The fixed outer stage of a truck's three-stage mast has two upright rails. They need a connection above mid-height that resists sideways sway. Datum: ground under the steering axis; x toward the forks, y from the middle, z up, in mm.

- Rails: outer faces at y = ±300, x = 520 to 676; they extend inward to ±248.
- Moving stages pass between the rails. Behind them they reach back to x = 410 and out to y = ±238.
- Two fixed rams, 60 across, stand at x = 482, y = ±282.
- Room: z = 1,600 to 1,840, and no further back than x = 250.
- A pipe bracket is welded to the right flank near x = 465.
- 1,500 kg standing 100 off centre loads the rails through pads 620 apart: 2.4 kN sideways at each.
- Stiffness matters more than strength. 300 a year.

A straight bar would block the moving stages, so the tie bows round behind them and returns along the outside of each rail.

The bow is 40 mm thick and ends at x = 406, 4 mm clear of the moving parts. Arms 55 mm wide lie on the rails' outer faces for welding. The rams pass through 64 mm openings, outside which necks 41 mm wide remain.

If this tie alone took 2.4 kN, the 168 mm between arm and bow would bend the bow by 2,400 × 168 / 21,333 = 19 MPa. Strength is no concern. When the mast sways, though, the bow bends upright, and that stiffness grows with the cube of its height. At 80 mm the bow is eight times as stiff as at 40. The necks pass the rails' turning on to the bow by twisting, and at 41 × 80 they are only 3.3 times as stiff as at 41 × 40. The tie as a whole gains between the two, which still speaks for 80.

S355 plate of this thickness is flame-cut. The outline stays simple. If each ram's opening ran out to the rail's back only as far as the ram's middle, y = ±282, it would leave a tongue 18 mm long and only 6 mm wide at its tip, too thin to flame-cut in 80 mm plate. So each opening runs out to x = 520 as far as y = ±300, where the arm begins, and the rails' corners need no reliefs.

The model, in CadQuery:

```python
"""Outer mid tie. x and y are the brief's; z = 0 is its underside, which lies 1,690 above the ground."""

import cadquery as cq

CHANNEL_FLANGE = 52
RUN_GAP = 4
RAIL_X = 598
RAIL_DEPTH = 156
MAST_HALF = 300
RAIL_BACK = RAIL_X - RAIL_DEPTH / 2
MIDDLE_HALF = MAST_HALF - CHANNEL_FLANGE - RUN_GAP
RAM_X = 482
RAM_Y = 282
RAM_D = 60
OUTER_TIE_HALF, TIE_KNEE_X = 355, 440  # the outer ties pass the rams with necks 41 wide
MID_TIE_X = 366
MID_TIE_T = 80
MIDDLE_TIE_X = (410, 440)


def outer_tie(back, front, thickness):
    """A bow round the rams and the moving stages, with an arm along each rail."""
    gap, inside = MIDDLE_HALF + RUN_GAP, MIDDLE_TIE_X[0] - RUN_GAP
    half = (
        cq.Workplane("XY")
        .polyline([
            (back, 0), (back, OUTER_TIE_HALF - TIE_KNEE_X + back), (TIE_KNEE_X, OUTER_TIE_HALF), (front, OUTER_TIE_HALF), (front, MAST_HALF),
            (RAIL_BACK, MAST_HALF), (RAIL_BACK, gap), (inside + 14, gap), (inside, gap - 14), (inside, 0),
        ])
        .close()
        .extrude(thickness)
    )
    ram = cq.Workplane("XY").center(RAM_X, RAM_Y).circle((RAM_D + 4) / 2).extrude(thickness)
    # as far as the arm, so that no thin tongue stays between ram and rail
    slot = (
        cq.Workplane("XY")
        .moveTo(RAM_X - 25, gap)
        .rect(RAIL_BACK - (RAM_X - 25), MAST_HALF - gap, centered=False)
        .extrude(thickness)
    )
    half = half.cut(ram).cut(slot)
    return half.union(half.mirror("XZ"))


result = outer_tie(MID_TIE_X, RAIL_X - 10, MID_TIE_T)
```
